If a rope goes slack during folding, it must not jump off its guide roller. Design a small keeper for that; there are four rollers per arm, so 80 a year.

Measure from the roller's seat, along its axis. The roller is 20 mm across and 5.8 mm wide, and its middle must come 4 mm above the seat. It turns in the middle of a 5 mm shoulder, 6 mm long, on an M4 screw. There is no other thread near it. The rope is 1.6 mm thick and runs in a groove with its centre 8.5 mm from the axis.

At the tightest place the roller stands in a round pocket of 25 mm. The only force is the push of a slack rope, a few newtons. It must not fray the rope or rust, and it works without lubricant.

The screw's shoulder fixes the thickness: half of 6 mm is 3 mm, the roller's middle must be 4 mm up, so 1 mm is left for the keeper. Stainless 304 sheet of that thickness is stiff enough for a slack rope. It is cut by laser, bent once and tumbled to take off sharp edges.

A 4.1 mm hole takes the M4 thread but not the 5 mm shoulder, which therefore clamps the sheet. From there the base runs out under the roller and turns up into a tab beside it.

The tab stands 0.6 mm off the roller's rim. A 1.6 mm rope can't pass that gap, and the roller still turns freely. The tab rises to 7 mm, just past the roller's upper side at 6.9 mm, so the whole groove is closed.

At 8 mm wide, its outer corners lie 12.3 mm from the axis and fit the 12.5 mm radius of the pocket.

The part in FreeCAD (millimetres):

```python
"""Rope keeper. Clamped under a roller's screw; its tab closes the groove where the rope runs."""

import math

import FreeCAD as App
import Part
from FreeCAD import Vector

ROLLER_R = 10
ROLLER_SHOULDER, KEEPER_T, KEEPER_W, KEEPER_HOLE, KEEPER_GAP = 6, 1, 8, 4.1, 0.6

KEEPER_REACH = ROLLER_R + KEEPER_GAP

t, high = KEEPER_T, KEEPER_T + ROLLER_SHOULDER


def point(x, z):
    """A profile point on the keeper's side at -y."""
    return Vector(x, -KEEPER_W / 2, z)


def line(a, b):
    return Part.LineSegment(point(*a), point(*b)).toShape()


def bend(r):
    """The quarter arc of radius r between floor and tab."""
    x, z = KEEPER_REACH - t, 2 * t
    d = r * math.sqrt(0.5)
    return Part.Arc(point(x, z - r), point(x + d, z - d), point(x + r, z)).toShape()


profile = Part.Wire([
    line((0, 0), (KEEPER_REACH - t, 0)),
    bend(2 * t),
    line((KEEPER_REACH + t, 2 * t), (KEEPER_REACH + t, high)),
    line((KEEPER_REACH + t, high), (KEEPER_REACH, high)),
    line((KEEPER_REACH, high), (KEEPER_REACH, 2 * t)),
    bend(t),
    line((KEEPER_REACH - t, t), (0, t)),
    line((0, t), (0, 0)),
])
keeper = Part.Face(profile).extrude(Vector(0, KEEPER_W, 0))
keeper = keeper.fuse(Part.makeCylinder(KEEPER_W / 2, t)).removeSplitter()
keeper = keeper.cut(Part.makeCylinder(KEEPER_HOLE / 2, t))

result = keeper
Part.show(result)
```
